An owner must be able to open this pool cleaner without tools. You have the lid over its engine; 40,000 a year.

Measure along the pipe's axis (s), above it (n) and sideways (x). The hull's edge lies at n 0, with half widths of 34 at s 30, 39.5 at s 92 and 34.5 at s 182. It has a window on each side at s 94, 10.4 mm long, from n −9.3 to −5.4. Inside, two ribs 10.6 mm apart flank each window. At s 152 to 156.4 a ring stands across the hull, 64.8 mm wide and up to n 31.6. Under the lid's rear end lies a barrel, whose top falls from n 31 at s 7 to n 18 at s 29.

The engine turns inside. It is 56.4 mm across up to s 148, then a 44 mm pipe, with a 52 mm latch from s 203. At s 157 to 167, a washer's two wings, which thin from 2.8 to 2.5 mm, lie level at x ±25 to ±30. The lid must keep them from turning.

When the handle is locked, a 3.6 mm tongue on each side runs from s 121, n 20 to s 131, n 37, and reaches in to x 37.5. A rearward pull on the handle pushes each tongue backward with 70 N. The lid lifts, then draws out backward between the handle's legs, which stand 85 mm apart. Sun and chlorine.

What loads this lid is the handle: its tongues push back on the lid and try to lift it off. I give it two ears for the tongues and two hooks to hold it down.

It is an ASA shell, about 200 mm long, 79 mm wide and 2.5 mm thick, with a raised spine. The ears stand upright behind the tongues, and a slot in front of each lets the tongue drop in.

The hooks are 10 mm wide and 2.6 mm thick. Their barbs stand out 1.5 mm and have square upper faces, so a lifting load doesn't cam them out. Squeezing the flanks draws them in; I estimate 21 N, to be tested.

In front a slot, 53.2 mm wide, lets the pipe and its latch out. It starts at s 150, just past the widest part of the engine. Two ribs inside end 0.45 mm above the washer's wings and keep them from turning back.

The shell parts at the seam, and side slides form ears and barbs.

The model, in FreeCAD:

```python
"""Body cover. Its y is s and its z is n. The ears are drawn in the body's frame, with y level and z upright, and then moved into the pipe's."""

import math
from itertools import accumulate
import FreeCAD as App
import Part
from FreeCAD import Vector

WALL = 2.5
DRAFT = 1
SLOPE = math.tan(math.radians(DRAFT))
PLAY = 0.3
CROSSING, RISE = 15, 30  # where the pipe leaves the tilt axis, and how steeply
PIPE = App.Placement(Vector(0, CROSSING, 0), App.Rotation(Vector(1, 0, 0), RISE))  # in the body: y runs up the pipe
HULL_ROWS = [(6, 31, 30), (30, 34, 32), (62, 38, 33.5), (92, 39.5, 33.5), (122, 37, 33.5), (152, 35.5, 33.5), (182, 34.5, 33), (210, 33.4, 32.8), (238, 33, 32.6)]
COVER_ROWS = [(7, 10, 32), (10, 18, 34), (17, 27, 36.5), (30, 34, 38.5), (46, 36, 40), (62, 38, 41), (92, 39.5, 41.5), (122, 37, 39.5),
              (152, 35.5, 37), (182, 34.5, 35), (196, 34, 34), (210, 33.4, 33)]
SPINE_ROWS = [(6, 6.5, 36), (30, 6.5, 42), (62, 6.5, 44.5), (92, 8.5, 45), (122, 16, 43.5), (152, 26, 41), (182, 28, 36)]
FULL = 2.4
NOSE_LINE = [(122, 49), (142, 41), (175, 25), (209, 1), (222, -16), (231, -36)]
NOSE_SLOT = (150, 194, 26.6)
COVER_END, COVER_HEEL = 207, (29, 31.3)
EAR_Y, EAR = 108, [(3, 103), (36, 102), (40.5, 75), (24, 74.5), (3, 92)]
CATCH_S, CATCH = 94, (10, 2.6, 9, 1.5)  # width, thickness, length, barb
LEG_FLANGE = 42.4
LOCK_Y = 112
LOCK_Z = 88
LOCK_L = 20
PIPE_R = 22
BULKHEAD_S = 152
BULKHEAD_T = 4.4
WASHER_WING = (3, 10)
BAR_S = BULKHEAD_S + BULKHEAD_T + 2


def profile(points):
    """A face through points."""
    return Part.Face(Part.makePolygon([*points, points[0]]))


def quadrant(half, high, full, lean=0.0):
    """Points on a quarter of a full oval, from its side to its top."""
    turns = [math.radians(a) for a in (0, 6, 20, 45, 70, 84, 90)]
    rises = [math.sin(t) ** (2 / full) for t in turns]
    return [((half - lean * high * r) * abs(math.cos(t)) ** (2 / full) * (r < 1), high * r) for t, r in zip(turns, rises)]


def paces(full):
    """The distances along half a full oval of unit size, so that all sections of a loft run in step."""
    corners = quadrant(1, 1, full)
    steps = [math.dist(a, b) for a, b in zip(corners, corners[1:])]
    return [0.0, *accumulate(steps + steps[::-1])]


def arch(half, high, y, full=FULL, legs=0.0, lean=2 * SLOPE):
    """Half an oval that stands on z = 0, on straight legs."""
    right = quadrant(half, high, full, lean)
    points = across(y, right + [(-x, z) for x, z in right[-2::-1]])
    curve = Part.BSplineCurve()
    curve.interpolate(Points=points, InitialTangent=Vector(-lean, 0, 1).normalize(), FinalTangent=Vector(-lean, 0, -1).normalize(), Parameters=paces(full))
    feet = [p - Vector(0, 0, legs) for p in (points[-1], points[0])] if legs else []
    corners = [points[-1], *feet, points[0]]
    return Part.Wire([curve.toShape(), *(Part.makeLine(a, b) for a, b in zip(corners, corners[1:]))])


def across(y, points):
    """Points on the plane square to y, with x across and z up."""
    return [Vector(x, y, z) for x, z in points]


def side(points, x=0.0):
    """Points of a side view, with y along and z up."""
    return [Vector(x, y, z) for y, z in points]


def sideways(face, reach):
    """A side view, drawn out to both sides."""
    return face.translated(Vector(-reach, 0, 0)).extrude(Vector(2 * reach, 0, 0))


def pair(shape):
    return [shape, shape.mirror(Vector(0, 0, 0), Vector(1, 0, 0))]


def skin(rows, depth, full=FULL):
    """A smooth half body through rows, or the room depth inside it."""
    rows = [(s + depth * (k == 0), half - depth, high - depth) for k, (s, half, high) in enumerate(rows)]
    sections = [arch(half, high, s, full, legs=1.0 if depth else 0.0) for s, half, high in rows]
    return Part.makeLoft(sections, True, False, False, 8)


def past_nose(depth=0.0):
    """All that lies beyond the slanted face of the nose, or beyond a face depth under it."""
    line = side([(s - 0.55 * depth, n - 0.85 * depth) for s, n in NOSE_LINE])
    curve = Part.BSplineCurve()
    curve.interpolate(line)
    rest = Part.makePolygon([line[-1], Vector(0, 260, line[-1].z), Vector(0, 260, 70), Vector(0, line[0].y, 70), line[0]])
    return sideways(Part.Face(Part.Wire([curve.toShape(), *rest.Edges])), 60)


CATCH_X = max(half for _, half, _ in HULL_ROWS) - WALL


def cover_room():
    room = skin(COVER_ROWS, WALL).fuse(skin(SPINE_ROWS, WALL, 3.5)).removeSplitter()
    return room.cut(past_nose(WALL))


def nose_slot(z):
    """A section of the slot that the pipe leaves by."""
    (start, middle, half), less = NOSE_SLOT, (z - 25) * SLOPE
    wide, deep = half - less, middle - start - less
    oval = Part.Ellipse(Vector(0, middle + deep, z), Vector(-wide, middle, z), Vector(0, middle, z))
    rest = Part.makePolygon([Vector(wide, middle, z), Vector(wide, middle + 60, z), Vector(-wide, middle + 60, z), Vector(-wide, middle, z)])
    return Part.Wire([oval.toShape(math.pi / 2, 3 * math.pi / 2), *rest.Edges])


(heel, heel_z), (width, thick, length, barb) = COVER_HEEL, CATCH
ledge = LOCK_Z - LOCK_L / 2

ear = profile(across(EAR_Y, EAR)).extrude(Vector(0, -3.5, 0))
ear = ear.common(profile([Vector(0, EAR_Y, 0), Vector(45, EAR_Y - 0.7, 0), Vector(45, EAR_Y - 2.8, 0), Vector(0, EAR_Y - 3.4, 0)]).extrude(Vector(0, 0, 120)))
# the slot that the lock drops into
near = [(EAR_Y - 2, ledge - 3), (LOCK_Y + 3, ledge - 3), (LOCK_Y + 3, ledge + 2), (LOCK_Y, ledge + 4.6), (LOCK_Y, ledge), (EAR_Y - 2, ledge)]
grow = 14 * SLOPE  # the draft widens the inner end by this on every side
slant = math.hypot(3, 2.6)
far = [(EAR_Y - 2 - grow, ledge - 3 - grow), (LOCK_Y + 3 + grow, ledge - 3 - grow),
       (LOCK_Y + 3 + grow, ledge + 2 + grow * (slant - 2.6) / 3), (LOCK_Y - grow, ledge + 4.6 + grow * (slant + 2.6) / 3),
       (LOCK_Y - grow, ledge + grow), (EAR_Y - 2 - grow, ledge + grow)]
ends = [side(near, LEG_FLANGE - 0.9), side(far, LEG_FLANGE - 0.9 - 14)]
ear = ear.fuse(Part.makeLoft([Part.makePolygon([*points, points[0]]) for points in ends], True, True)).removeSplitter()

cover = skin(COVER_ROWS, 0).fuse(skin(SPINE_ROWS, 0, 3.5)).removeSplitter()
cover = cover.fuse([one.transformed(PIPE.inverse().toMatrix()) for one in pair(ear)]).removeSplitter()
cover = cover.cut(past_nose())
cover = cover.cut(cover_room())
cover = cover.cut(Part.makeLoft([nose_slot(z) for z in (-5, 55)], True, True))
cover = cover.cut(sideways(profile(side([(COVER_END - 0.5, -5), (COVER_END, 20), (260, 20), (260, -5)])), 60))
step = (heel_z - heel * math.sin(math.radians(RISE))) / math.cos(math.radians(RISE))
cover = cover.cut(sideways(profile(side([(heel + 1, -5), (heel, step), (-10, step + (heel + 10) * math.tan(math.radians(RISE))), (-10, -5)])), 60))

# ribs over the thrust washer's wings, which keep it from turning back
low = WASHER_WING[0] / 2 + PLAY
ribs = sideways(profile(side([(BAR_S + 0.1, low), (BAR_S + WALL - 0.4, low), (BAR_S + WALL, 30), (BAR_S - 0.3, 30)])), 40)
ribs = ribs.common(skin(COVER_ROWS, WALL / 2).cut(past_nose(WALL / 2)))
ribs = ribs.cut(profile(across(BAR_S - 10, [(-PIPE_R - 3.4, -1), (PIPE_R + 3.4, -1), (PIPE_R + 2.8, 35), (-PIPE_R - 2.8, 35)])).extrude(Vector(0, 20, 0)))

x = CATCH_X - 0.85  # square hooks, which hold the cover down when the locked handle pulls on its ears; squeezing its flanks frees them
hook = profile(across(CATCH_S - width / 2, [(x - thick, -length), (x - 0.2, -length), (x + barb, 2.9 - length), (x + barb, 3.4 - length), (x, 3.4 - length),
                                            (x, 0), (x + 1.5, 0), (x, 13), (x - thick - 0.4, 22)])).extrude(Vector(0, width, 0))

result = cover.fuse([*ribs.Solids, *pair(hook)]).removeSplitter()
Part.show(result)
```
